Carry the live parts of an 80 A, 415 V three-pole breaker on a panel at up to 40 °C and shut in their arcs, within 155x100 mm; 100,000 a year. From the centre of the back, x toward the load end, M4 panel screws pass at (±53.5, ±15); three 22 mm pole casings at 30 mm pitch stand 3 mm up from x -48 to 21, then an 82.2 mm trip unit to x 48, whose three 18.7 mm feet run on through the load bays to x 69.6 and carry the nut plates there, and 2.9 mm screws from behind reach the casings and the trip unit at (-1.5, -23.5), (-1.5, 6.5), (-1.5, 36.5) and (36, ±15). M8 terminals at x ±61.5 clamp 15 mm pads on 15x19x6 mm nut plates, 13.7 mm up, at 6 N m; the cover's edge runs 52.5 mm up, 43.5 at x -38 to -20 and 57 at x -9 to 54, with 3 mm screws at (-45, ±15) and (60, ±15). Phase barriers slide into 3.6 mm keyholes in both ends, at x ±66.3, y ±15, and into grooves at the four corners, y ±43.8, which are open to the side; accessory wires run down both sides at x -38 to -20, in channels 1.6 mm deep.

Arc gas must not melt the base, so it is compression moulded in BMC, a thermoset, with 0.5° of draft to leave the punch. A 3 mm floor and side walls of 1.7 to 3.3 mm surround the poles. Between the terminal bays, ribs about 10 mm wide carry the panel screws. Posts up to 7.7 mm wide stand in the 8 mm gaps between the casings and keep them at pitch.

The bay walls are about 19.4 mm apart, so a 19 mm nut plate cannot turn when its bolt is tightened: 6 N m over a plate 15 mm long can put 400 N on each wall. At the line end, ledges about 2 mm thick lie over both sides of each plate and hold the terminal down. They are 15.5 mm apart, which lets the 15 mm pad lie between them. A slide forms the grooves under these ledges. The steps in the rim locate the cover lengthwise.

The model, in CadQuery:

```python
"""Base."""

import math
import cadquery as cq

BOTH = (-1, 1)
DRAFT = 0.5
SLOPE = math.tan(math.radians(DRAFT))
THICK = 2.28
LENGTH = 140
WIDTH = 90
PITCH = 30
POLES, GAPS = (-PITCH, 0, PITCH), (-PITCH / 2, PITCH / 2)
SEAM = 52.5
SEAM_HIGH = 57
TONGUE = 43.5
RAISED, CHANNEL, CHANNEL_DEPTH = (-9.2, 54.6), (-38.2, -20.2), 1.6
KEYHOLE_X, KEYHOLE_D, KEYHOLE_W, CORNER_Y = 66.3, 3.6, 1.8, 42.8
MOUNT_X = 53.5
MOUNT_D = 4.5
PILOT_D = 2.5
CASE_SCREW_X = (-45, 60)
FLOOR = 3
ROOM_X = 48.6
ROOM_Y = 41.7
BAY = 20
TERMINAL_X = 61.5
TERMINAL_Z = 22
PAD_W = 15
PAD_X = (52.7, 69.3)
NUT_X = (53, 68)
NUT_H = 6
PAD_UNDER = TERMINAL_Z - THICK
NUT_Z = PAD_UNDER - NUT_H
AXLE = (-13.5, 24.5)
SHELL_SCREW = (12, 6.5)
HOUSING_SCREWS = [(36, y) for y in GAPS]
FOOT_BOSS = (8, 3)
BACK_SCREWS = [(AXLE[0] + SHELL_SCREW[0], y + SHELL_SCREW[1]) for y in POLES] + HOUSING_SCREWS


def rect(x0, x1, y0, y1, start, end, radius=0, plane="XY"):
    """A drafted block along the plane's normal; it narrows from start to end."""
    face = cq.Sketch().rect(abs(x1 - x0), abs(y1 - y0))
    if radius:
        face = face.vertices().fillet(radius).reset()
    return (
        cq.Workplane(plane)
        .workplane(offset=start)
        .pushPoints([((x0 + x1) / 2, (y0 + y1) / 2)])
        .placeSketch(face)
        .extrude(end - start, taper=DRAFT)
    )


def band(x0, x1, y, width, start, end, radius=0):
    return rect(x0, x1, y - width / 2, y + width / 2, start, end, radius)


def discs(d, centres, start, end, draft=DRAFT):
    return (
        cq.Workplane("XY")
        .workplane(offset=start)
        .pushPoints(centres)
        .circle(d / 2)
        .extrude(end - start, taper=draft)
    )


def seam():
    """All that lies below the stepped seam."""
    (a, b), (c, d) = CHANNEL, RAISED
    return (
        cq.Workplane("XZ")
        .polyline([
            (-LENGTH, SEAM), (a, SEAM), (a + 0.2, TONGUE), (b - 0.2, TONGUE), (b, SEAM), (c, SEAM),
            (c + 0.6, SEAM_HIGH), (d - 0.6, SEAM_HIGH), (d, SEAM), (LENGTH, SEAM),
            (LENGTH, -SEAM), (-LENGTH, -SEAM),
        ])
        .close()
        .extrude(LENGTH, both=True)
    )


def case_block():
    """One side of the seam, with the wire channels and the grooves for phase barriers."""
    grow, (a, b), side = (SEAM_HIGH - SEAM) * SLOPE, CHANNEL, WIDTH / 2
    shrink = SEAM * SLOPE
    block = band(-LENGTH / 2 - grow, LENGTH / 2 + grow, 0, WIDTH + 2 * grow, SEAM_HIGH, 0)

    bed = side - CHANNEL_DEPTH - shrink
    face = (
        cq.Sketch()
        .polygon([(a - 1.1, side + 1), (a + 2, bed), (b - 2, bed), (b + 1.1, side + 1), (a - 1.1, side + 1)])
        .vertices("<Y")
        .fillet(1)
        .reset()
    )
    channel = cq.Workplane("XY").placeSketch(face).extrude(SEAM_HIGH, taper=DRAFT)
    block = block.cut(channel).cut(channel.mirror("XZ"))

    for s in BOTH:
        keyholes = [(s * KEYHOLE_X, y) for y in (*GAPS, side - 1.2, 1.2 - side)]
        block = block.cut(discs(KEYHOLE_D + 2 * shrink, keyholes, 0, SEAM_HIGH))
        for y in GAPS:
            block = block.cut(band(s * KEYHOLE_X, s * 72, y, KEYHOLE_W + 2 * shrink, 0, SEAM_HIGH))
        for t in BOTH:
            block = block.cut(
                rect(s * (KEYHOLE_X - 0.8), s * 72, t * (CORNER_Y - shrink), t * (side + 2), 0, SEAM_HIGH)
            )
    return block.intersect(seam())


base = case_block()

# What the punch forms: the room for the poles, and six terminal bays.
base = base.cut(band(-ROOM_X, ROOM_X, 0, 2 * ROOM_Y, SEAM_HIGH, FLOOR))
for s in BOTH:
    for y in POLES:
        base = base.cut(band(s * (ROOM_X - 2), s * 75, y, BAY, SEAM_HIGH, FLOOR))

for y in POLES:  # pedestals and ledges of the line terminals
    base = base.union(band(-69.55, -PAD_X[0], y, BAY + 1, FLOOR, NUT_Z))
    for s in BOTH:
        base = base.union(
            rect(-PAD_X[1], -NUT_X[0], y + s * (PAD_W / 2 + 0.25), y + s * (BAY / 2 + 0.5),
                 PAD_UNDER, TERMINAL_Z - 0.1)
        )
    # The lip in front of a nut plate, and room for the bolt's end.
    base = base.union(band(-(NUT_X[1] + 0.2), -(PAD_X[1] + 0.15), y, 8, NUT_Z, NUT_Z + 2.5))
    base = base.cut(discs(9, [(-TERMINAL_X, y)], NUT_Z, 8.8))
    base = base.cut(band(-66.5, -55.5, y, 16, 0, 6, radius=2))

# What the side core forms: the grooves that hold the line terminals' nut plates down.
for y in POLES:
    for s in BOTH:
        base = base.cut(
            rect(y + s * 7.3, y + s * BAY / 2, NUT_Z - 0.33, PAD_UNDER + 0.43, -90, -PAD_X[0], plane="YZ")
        )

base = base.union(discs(FOOT_BOSS[0], HOUSING_SCREWS, FLOOR, FLOOR + FOOT_BOSS[1]))
base = (
    base.faces("<Z")
    .workplane(origin=(0, 0, 0))
    .pushPoints([(x, -y) for x, y in BACK_SCREWS])  # y runs backwards, seen from below
    .cskHole(2 * 1.7, 2 * 3.05, 90, FLOOR + FOOT_BOSS[1])
)

for y in GAPS:  # posts that space the cassettes
    base = base.union(band(-ROOM_X - 1, -41.2, y, 6.8 + 2 * SEAM * SLOPE, FLOOR, SEAM, radius=1))
    base = base.union(band(15, 20.5, y, 7.7, FLOOR, 16, radius=1))
    base = base.cut(discs(PILOT_D, [(x, y) for x in CASE_SCREW_X], SEAM, 41, draft=0))
    base = base.cut(discs(6.5, [(-MOUNT_X, y), (MOUNT_X, y)], 0, 36))
    base = base.cut(discs(MOUNT_D + 0.4, [(-MOUNT_X, y), (MOUNT_X, y)], 36, SEAM_HIGH))

result = base
```
